Needed: the gear that turns a guitar tuner's string post, 300,000 a year at low cost. Axial positions run from its mid-plane, positive towards the string.

- Worm: steel, one left-hand start, axial module 0.5, 20 degree flanks, 5.5 mm pitch diameter and 6.4 mm outside. Its axis lies in the mid-plane, 7.5 mm from the post's.
- One worm turn moves the post 20 degrees, with about 0.02 mm of backlash.
- Post: 4.47 mm across with flats 3.48 mm apart, entering from the front. Its 4.97 mm shoulder is at +1.2 mm and its end at -1.8 mm. A screw head 5 mm across clamps the wheel from behind.
- Housing: a fixed boss, 6.4 mm across at most, ends at +1.3 mm. The pocket is 11 mm across, its floor at +2.8 mm.
- Torque: 0.45 N m, held for years in grease.

Twenty degrees per turn means 18 teeth. Brass runs well on a steel worm, and C360 turns and hobs cheaply. The bore is broached.

Standard gears of these sizes would sit 7.25 mm apart; a profile shift of +0.5 fills the 7.5 mm and keeps the contact off the sharply curved foot of the flanks. The outside becomes 10.5 mm. The helix is 4.76 degrees, left-handed, to match the worm where the two roll together.

The teeth run straight across the 4 mm width, so the hob passes through. The price is point contact under a 100 N tooth force: the brass must bed in, and its wear needs testing.

A recess 6.6 mm across and 0.8 mm deep clears the boss and seats on the post's shoulder. The back face, at -2 mm, stands 0.2 mm past the post's end, so the screw clamps the wheel. A countersunk bore and 0.3 mm tooth chamfers ease assembly.

The model, in FreeCAD:

```python
"""Worm wheel. Helical wheel, its middle on z = 0, where a tooth gap faces along x."""

from math import acos, atan, cos, degrees, pi, radians, sin, tan
import FreeCAD as App
import Part
from FreeCAD import Vector

MODULE = 0.5
TEETH = 18
PRESSURE_ANGLE = 20
SHIFT = 0.5  # keeps the contact off the sharply curved foot of the wheel's flanks
BACKLASH = 0.02
WORM_PITCH_D = 5.5
WHEEL_W, WHEEL_CHAMFER = 4, 0.3
WHEEL_PITCH_D = MODULE * TEETH
WHEEL_D = WHEEL_PITCH_D + 2 * (1 + SHIFT) * MODULE
CENTRES = (WHEEL_PITCH_D + WORM_PITCH_D) / 2 + SHIFT * MODULE
LEAD = pi * MODULE
HELIX = -degrees(atan(MODULE / (2 * CENTRES - WHEEL_PITCH_D)))  # under 5 degrees, so the string can't drive the worm
WHEEL_LEAD = pi * WHEEL_PITCH_D / tan(radians(HELIX))
DRIVE_D = 4.5
DRIVE_FLATS = 3.5
WHEEL_RECESS_D, WHEEL_RECESS, WHEEL_MOUTH_D = 6.6, 0.8, 4

ORIGIN, Z = Vector(0, 0, 0), Vector(0, 0, 1)


def slope(angle):
    return tan(radians(angle))


def flatted(d, flats, h):
    """A cylinder with two flats, which face along y, its middle on z = 0."""
    cylinder = Part.makeCylinder(d / 2, h, Vector(0, 0, -h / 2))
    return cylinder.common(Part.makeBox(d + 1, flats, h + 2, Vector(-(d + 1) / 2, -flats / 2, -h / 2 - 1)))


def revolved(points):
    """A solid turned about z from a closed profile of (x, z) points."""
    profile = Part.makePolygon([Vector(x, 0, z) for x, z in points + points[:1]])
    return Part.Face(profile).revolve(ORIGIN, Z, 360)


# The teeth run straight across, as in many small tuners, and bed in to the worm: the hob cuts no throat
pitch_r, tip_r = WHEEL_PITCH_D / 2, WHEEL_D / 2
base_r, root_r = pitch_r * cos(radians(PRESSURE_ANGLE)), pitch_r - (1.25 - SHIFT) * MODULE
gap_w = LEAD / 2 + BACKLASH - 2 * SHIFT * MODULE * slope(PRESSURE_ANGLE)
twist = 360 * WHEEL_W / WHEEL_LEAD


def involute(r):
    return tan(acos(base_r / r)) - acos(base_r / r)


def flank(r):
    a = gap_w / WHEEL_PITCH_D + involute(max(r, base_r)) - involute(pitch_r)
    return Vector(r * cos(a), r * sin(a), 0)


def spline(points):
    c = Part.BSplineCurve()
    c.interpolate(points)
    return c.toShape()


curve = [flank(base_r + i * (tip_r + 0.1 - base_r) / 4) for i in range(5)]
opposite = [Vector(p.x, -p.y, 0) for p in reversed(curve)]
root = flank(root_r)
opposite_root = Vector(root.x, -root.y, 0)
gap = Part.Face(Part.Wire([
    Part.makeLine(root, curve[0]),
    spline(curve),
    Part.makeLine(curve[-1], opposite[0]),
    spline(opposite),
    Part.makeLine(opposite[-1], opposite_root),
    Part.makeLine(opposite_root, root),
]))
gaps = [gap.rotated(ORIGIN, Z, 360 * i / TEETH - twist / 2) for i in range(TEETH)]
disc = Part.Face(Part.Wire(Part.Circle(ORIGIN, Z, tip_r).toShape()))
section = disc.cut(gaps).Faces[0].OuterWire

# Sweep up the axis, turned by a helix
sweep = Part.BRepOffsetAPI.MakePipeShell(Part.Wire(Part.makeLine(ORIGIN, Vector(0, 0, WHEEL_W))))
sweep.setAuxiliarySpine(Part.makeHelix(abs(WHEEL_LEAD), WHEEL_W, 1, 0, twist < 0), True, 0)
sweep.add(section)
sweep.build()
sweep.makeSolid()
wheel = sweep.shape()
wheel.translate(Vector(0, 0, -WHEEL_W / 2))

# Chamfers that lead the teeth into mesh
inner_z = WHEEL_W / 2 + tip_r - WHEEL_CHAMFER
outer_r, outer_z = tip_r + WHEEL_CHAMFER, WHEEL_W / 2 - 2 * WHEEL_CHAMFER
envelope = revolved([(0, -inner_z), (outer_r, -outer_z), (outer_r, outer_z), (0, inner_z)])
wheel = wheel.common(envelope)

# Recess, and the flatted bore with its lead-in
floor_z = WHEEL_W / 2 - WHEEL_RECESS
recess = revolved([
    (0, WHEEL_W / 2),
    (WHEEL_RECESS_D / 2, WHEEL_W / 2),
    (WHEEL_RECESS_D / 2, floor_z),
    (WHEEL_MOUTH_D / 2, floor_z),
    (0, floor_z - WHEEL_MOUTH_D / 2),
])
bore = flatted(DRIVE_D, DRIVE_FLATS, 2 * WHEEL_W)

result = wheel.cut(recess).cut(bore)
Part.show(result)
```
